On top of a drone's rotor, two folding blades are held between the motor bell and this part. From the bell's flat top, the blade stacks fill the heights from 9 to 25 mm on two M8 bolts 40 mm either side of the axis, two M4 threads lie 18.5 mm from the axis on the crosswise line, a shaft flange 30 mm across stands 2 mm high, and a fixed 18 mm tube may pass through the middle. Where there is no tube, a soft cap snaps into a 20 mm bore from above and hooks under a lip 3 mm thick. Each blade has a root 26 mm wide, whose trailing flank has spread to 14.5 mm off the centreline 20.5 mm out from the bolt, swings 110° either way and pulls outward with up to 4.3 kN, half of it on this part; it works outdoors in spray, and 240,000 are needed a year.

A broken clamp throws a blade, so I forge it in 6061-T6, with the grain running along its arms, and mill only the faces and bores that fit. It is a bar that widens in the middle, 108 mm long and 6 mm thick, on a central hub that stands on the bell. Beside a bolt hole about 110 mm² remains, and 2.15 kN gives 20 MPa.

The hub's size follows from the folded blade. At 110° the spreading flank, 20.5 mm out from its bolt, lies 40 sin 110° − 14.5 = 23.1 mm to the side of the axis and 20.5 − 40 cos 70° = 6.8 mm past it along the blade, so it comes within 24.1 mm. The hub is therefore 48 mm across just above the blades and tapers downward, which leaves them about 0.5 mm. Its underside is recessed 2.3 mm to centre on the shaft flange, and a 20 mm bore clears the tube; below its top 3 mm it widens to 21 mm for the cap's barb. Raised pads press on the blade stacks alone. The bar's sides have 5° of draft for the forging die, and all machining is done from the underside in one setup.

Metal forged round a sharp inside corner can fold into a lap, and a lap where the hub or a pad meets the bar could start the crack that throws a blade. The hub's corner therefore has a 2 mm radius, which ends just above the blades, and the pads' corners have 1 mm.

CAD program (build123d, mm):

```python
"""Blade clamp. Heights count from 55 mm below the bell's flat top; the blade bolts lie along X."""

from math import cos, pi, sin
from build123d import *

DEG = pi / 180
BLADE_PIVOT = 40
SHAFT_BORE = 20
SHAFT_FLANGE = 30
BELL_TOP = 55
BLADE_Z = 72
BLADE_EYE_H = 14
WASHER_T = 1
CLAMP_HUB_D, CLAMP_Z, CLAMP_TOP, CLAMP_SCREW, CLAMP_RECESS, CLAMP_LIP = 48, 81, 87, 18.5, 2.3, 3


def outline(points, r=0):
    """A polygon with rounded corners; a third number on a point is its own radius."""
    turn = sum(a[0] * b[1] - b[0] * a[1] for a, b in zip(points, [*points[1:], points[0]]))
    with BuildSketch() as sketch:
        Polygon(*[p[:2] for p in (points if turn > 0 else points[::-1])], align=None)
        for p in points:
            if radius := p[2] if len(p) > 2 else r:
                fillet(sketch.vertices().sort_by_distance((*p[:2], 0))[0], radius)
    return sketch.sketch


def both(points):
    """The whole outline from its half on +X."""
    return [*points, *[(-p[0], *p[1:]) for p in points[::-1] if p[0]]]


def disc(d, at=(0, 0)):
    with BuildSketch() as sketch:
        with Locations(at):
            Circle(d / 2)
    return sketch.sketch


def polar(r, count, start=0):
    return [(r * cos((start + 360 * k / count) * DEG), r * sin((start + 360 * k / count) * DEG)) for k in range(count)]


def pad(sketches, z0, z1, draft=0, on=Plane.XY, mode=Mode.ADD):
    """Extrudes a sketch, or several, from height z0 to z1 over a plane; with draft it narrows toward z1."""
    solids = []
    for sketch in sketches if isinstance(sketches, list) else [sketches]:
        solid = extrude(sketch, z1 - z0, dir=(0, 0, 1), mode=Mode.PRIVATE).solid()
        if draft:
            sides = [face for face in solid.faces() if abs(face.normal_at().Z) < 0.5]
            solid = solid.draft(sides, Plane.XY, draft if z1 > z0 else -draft)
        solids.append(solid.moved(on.offset(z0).location))
    return add(solids, mode=mode)


def pocket(sketches, z0, z1, draft=0, on=Plane.XY):
    pad(sketches, z0, z1, draft, on, Mode.SUBTRACT)


def turned(profile, on=Plane.XY, arc=360, mode=Mode.ADD):
    """Revolves (radius, height) points about the normal of a plane."""
    revolve(outline(profile).moved(on.location * Plane.XZ.location), Axis(on.origin, on.z_dir), arc, mode=mode)


machined = True

r, seat, stock = CLAMP_HUB_D / 2, BLADE_Z + BLADE_EYE_H / 2 + WASHER_T, 0 if machined else 1
with BuildPart() as part:
    bone = outline(both([(0, -37, 26), (23, -14, 10), (BLADE_PIVOT + 14, -14, 13.5), (BLADE_PIVOT + 14, 14, 13.5), (23, 14, 10), (0, 37, 26)]))
    pad(bone, CLAMP_Z, CLAMP_TOP, 5)
    fillet(part.edges().group_by(Axis.Z)[-1], 2)
    turned([(0, CLAMP_Z), (r, CLAMP_Z), (r - 1.5, BELL_TOP - 1, 2), (0, BELL_TOP - 1)])
    fillet(part.edges().sort_by_distance((0, r, CLAMP_Z))[0], 2)  # a sharp inside corner could lap in forging
    pad([disc(24, at) for at in polar(BLADE_PIVOT, 2)], CLAMP_Z, seat - stock, 5)
    fillet([part.edges().sort_by_distance((x, y + 12, CLAMP_Z))[0] for x, y in polar(BLADE_PIVOT, 2)], 1)
    if machined:
        pocket([disc(SHAFT_BORE), *[disc(8.2, at) for at in polar(BLADE_PIVOT, 2)], *[disc(4.5, at) for at in polar(CLAMP_SCREW, 2, 90)]], BELL_TOP, CLAMP_TOP)
        pocket(disc(SHAFT_BORE + 1), BELL_TOP, CLAMP_TOP - CLAMP_LIP)
        pocket(disc(SHAFT_FLANGE + 0.15), BELL_TOP, BELL_TOP + CLAMP_RECESS)
        split(bisect_by=Plane.XY.offset(BELL_TOP), keep=Keep.TOP)

result = part.part
```
